This is a rear corner upright of a glazed machine guard, 200 a year. Heights count from the deck it stands on.

The deck is 6 mm steel with a 9 mm hole under the post's axis, reached from below. The roof sheet lies at 1060. Four rails, 30 mm square with M8 threads in their ends, butt against the post. Two run forward along the side wall and two across the rear wall, one of each centred at 15 and one of each at 1045. The rear rails are lowered into place from above after both posts stand. Nothing may project into the corner between the walls.

A door of about 5 kg hangs on the outer side face and another on the rear face. Each has hinges centred at 115 and 945, with M5 screws whose height must be adjustable.

Adjustable hinges on two faces point to slotted profile: slot nuts clamp at any height. They slide in from the post's top, before the roof and the upper side rail's screw shut the slots. I take 30 × 30 with 8 mm slots in 6063-T6, which is flush with the rails, sawn to 1060 mm.

The side rails are held by M8 screws through the post from the rear. Their holes, at 15 and 1045, are counterbored to the slot's floor, so the heads bear on the core and stay below the face.

The rear rails cannot be bolted that way too, because at the same heights their screws would meet those of the side rails on the post's axis. They carry button screws in their ends, and the heads slide down the post's slot. A 6 mm hole across the post at each height lets a key through to tighten them. The side rail's screw crosses that hole, so it goes in only when the rear rail at its height is tight.

The core is tapped M8 from below for the deck screw. A 16 mm screw reaches 10 mm into it and ends 0.5 mm short of the lowest cross hole.

The model, in build123d:

```python
"""Rear post."""

import math
from collections import namedtuple
from functools import cache
from build123d import *

DRAFT = 1.5
LEAD_IN = 0.5
PITCH = {3: 0.5, 4: 0.7, 5: 0.8, 6: 1, 8: 1.25, 10: 1.5, 16: 2}
CLEAR = {3: 3.4, 4: 4.5, 5: 5.5, 6: 6.6, 8: 9, 10: 11}
COUNTERBORE = {3: 6, 4: 8, 5: 9, 6: 11, 8: 13.5}
DECK = 650
PROFILE, SLOT, SLOT_LIP, SLOT_DEPTH, PROFILE_CORE = 30, 8.2, 2.2, 9, 6.8
GUARD_TOP = 1710
TOP_RAIL_Z = GUARD_TOP - PROFILE / 2
Cut = namedtuple("Cut", "kind up at size top floor")
WAYS = {"+X": (1, 0, 0), "-X": (-1, 0, 0), "+Y": (0, 1, 0), "-Y": (0, -1, 0), "+Z": (0, 0, 1), "-Z": (0, 0, -1)}
ORIGIN = [(0, 0)]


def on(up, level, at=(0, 0), turn=0):
    """The place whose z points along up, at that level on its axis and at those coordinates on the two others."""
    point = list(at)
    point.insert("XYZ".index(up[1]), level)
    return Plane(point, (0, 0, 1) if up[1] == "X" else (1, 0, 0), WAYS[up]).location * Rot(0, 0, turn)


def broken(profile):
    """A turned outline (r, z), with each corner (r, z, c) broken by a chamfer c."""
    points = []
    for k, (r, z, *edge) in enumerate(profile):
        for other in (profile[k - 1], profile[(k + 1) % len(profile)]) if edge else ():
            share = edge[0] / math.dist((r, z), other[:2])
            points.append((r + (other[0] - r) * share, z + (other[1] - z) * share))
        if not edge:
            points.append((r, z))
    return points


def turned(profile):
    """An outline (r, z), revolved about z."""
    with BuildPart() as part:
        with BuildSketch(Plane.XZ):
            add(outline(broken(profile)))
        revolve(axis=Axis.Z)
    return part.part


def outline(points, radius=0):
    """A polygon with rounded corners."""
    area = sum(a[0] * b[1] - a[1] * b[0] for a, b in zip(points, [*points[1:], points[0]]))
    with BuildSketch() as sketch:
        Polygon(*(points if area > 0 else points[::-1]), align=None)
        if radius:
            fillet(sketch.vertices(), radius)
    return sketch.sketch


def oblong(width, height, radius, at=(0, 0)):
    with BuildSketch() as sketch:
        with Locations(at):
            RectangleRounded(width, height, radius)
    return sketch.sketch


def drafted(sketch, start, end, edge=0, axis="Y", draft=DRAFT):
    """A sketch drawn along y or z from start to end, narrowing by the draft, with a radius on its far edge."""
    with BuildPart() as part:
        extrude(sketch, abs(end - start), taper=draft)
        if edge:
            fillet(part.faces().sort_by(Axis.Z)[-1].edges(), edge)
    solid = part.part.mirror(Plane.XY) if (end > start) == (axis == "Y") else part.part
    return solid.moved(on("-Y" if axis == "Y" else "+Z", start))


@cache
def cutter(kind, size, depth):
    """The room that one feature leaves, from z = 0 down."""
    if kind in ("face", "pocket"):
        return drafted(oblong(size[0], size[1], size[2] if kind == "pocket" else 1), -depth, 0, axis="Z", draft=0)
    if kind == "keyseat":
        with BuildSketch() as slot:
            SlotOverall(size[1], size[0], rotation=90)
        return drafted(slot.sketch, -depth, 0, axis="Z", draft=0)
    if kind == "spigot":
        r, far = size[0] / 2, size[1] / 2
        return turned([(r - LEAD_IN, 0), (far, 0), (far, -depth), (r, -depth), (r, -LEAD_IN)])
    if kind == "groove":
        return turned([(size[0] / 2, 0), (size[1] / 2 + LEAD_IN, 0), (size[1] / 2, -LEAD_IN), (size[1] / 2, -depth), (size[0] / 2, -depth)])
    r = size / 2
    if kind == "tap":
        core, end = r - PITCH[size] / 2, depth + 2 * PITCH[size]
        return turned([(0, 0), (r, 0), (r, -depth), (core, -depth), (core, -end), (0, -end - core * math.tan(math.radians(20)))])
    if kind == "sink":
        return turned([(0, 0), (r, 0), (0, -r)])
    if kind == "seat":
        return turned([(0, 0), (r + LEAD_IN, 0), (r, -LEAD_IN), (r, -depth), (0, -depth)])
    if kind == "dowel":
        return turned([
            (0, 0), (r, 0), (r, -depth), (r - 0.1, -depth), (r - 0.1, -depth - 1), (0, -depth - 1 - (r - 0.1) * math.tan(math.radians(20)))
        ])
    return turned([(0, 0), (r, 0), (r, -depth), (0, -depth)])


def machine(cuts):
    """Takes the features off the part being built.

    tap and dowel are blind; thread, drill and ream go through; a port is a thread in a profile's core; a seat is a bore that fits.
    """
    for cut in cuts:
        tool = cutter(cut.kind, cut.size, abs(cut.top - cut.floor))
        with Locations(*[on(cut.up, cut.top, at, 90 * (cut.up[1] == "X")) for at in cut.at]):
            add(tool, mode=Mode.SUBTRACT)


def sunk_holes(up, at, screw, top, seat, floor):
    """Clearance holes with counterbores for cap screws."""
    return [Cut("bore", up, at, COUNTERBORE[screw], top, seat), Cut("drill", up, at, CLEAR[screw], seat, floor)]


def pierced(sketch, *holes):
    """A flat with round holes, each set given as (places, diameter)."""
    with BuildSketch() as flat:
        add(sketch)
        for places, diameter in holes:
            with Locations(*places):
                Circle(diameter / 2, mode=Mode.SUBTRACT)
    return flat.sketch


def profile_points():
    """The outline of slotted profile 30 x 30, slot 8."""
    h, mouth = PROFILE / 2, SLOT / 2
    half = [(h - SLOT_DEPTH, 4), (h - 4.7, 8.25), (h - SLOT_LIP, 8.25), (h - SLOT_LIP, mouth), (h, mouth), (h, h - 2), (h - 0.6, h - 0.6)]
    side = [(x, -y) for x, y in half[-2::-1]] + half
    return [point for c, s in ((1, 0), (0, 1), (-1, 0), (0, -1)) for point in [(c * x - s * y, s * x + c * y) for x, y in side]]


def mitre(level, angle):
    """Cuts the part being built off across z at that level; the cut rises with x by the angle."""
    normal = (-math.sin(math.radians(angle)), 0, math.cos(math.radians(angle)))
    split(bisect_by=Plane((0, 0, level), z_dir=normal), keep=Keep.BOTTOM if level > 0 else Keep.TOP)


Bar = namedtuple("Bar", "start end cuts mitres", defaults=((), (0, 0)))


def extrusion(sketch, bar):
    with BuildPart() as part:
        extrude(sketch, max(-bar.start, bar.end) + PROFILE, both=True)
        mitre(bar.start, bar.mitres[0])
        mitre(bar.end, bar.mitres[1])
        machine(bar.cuts)
    return part.part


SLOT_FLOOR = PROFILE / 2 - SLOT_DEPTH


def cross_holes(up, levels, screw=8, seat=SLOT_FLOOR):
    """Counterbored holes across a profile, whose screw heads bear on its core."""
    return sunk_holes(up, [(0, z) for z in levels], screw, sum(WAYS[up]) * PROFILE / 2, sum(WAYS[up]) * seat, -sum(WAYS[up]) * PROFILE / 2)


def key_hole(level):
    return Cut("drill", "+X", [(0, level)], 6, PROFILE / 2, -PROFILE / 2)


POST_FOOT = Cut("port", "-Z", ORIGIN, 8, 0, PROFILE / 2)  # for a screw through the deck, whose head lies under it
REAR_POST = Bar(0, GUARD_TOP - DECK, [
    *cross_holes("+Y", [PROFILE / 2, TOP_RAIL_Z - DECK]), key_hole(PROFILE / 2), key_hole(TOP_RAIL_Z - DECK), POST_FOOT])
bar = REAR_POST

result = extrusion(pierced(outline(profile_points()), (ORIGIN, PROFILE_CORE)), bar)
```
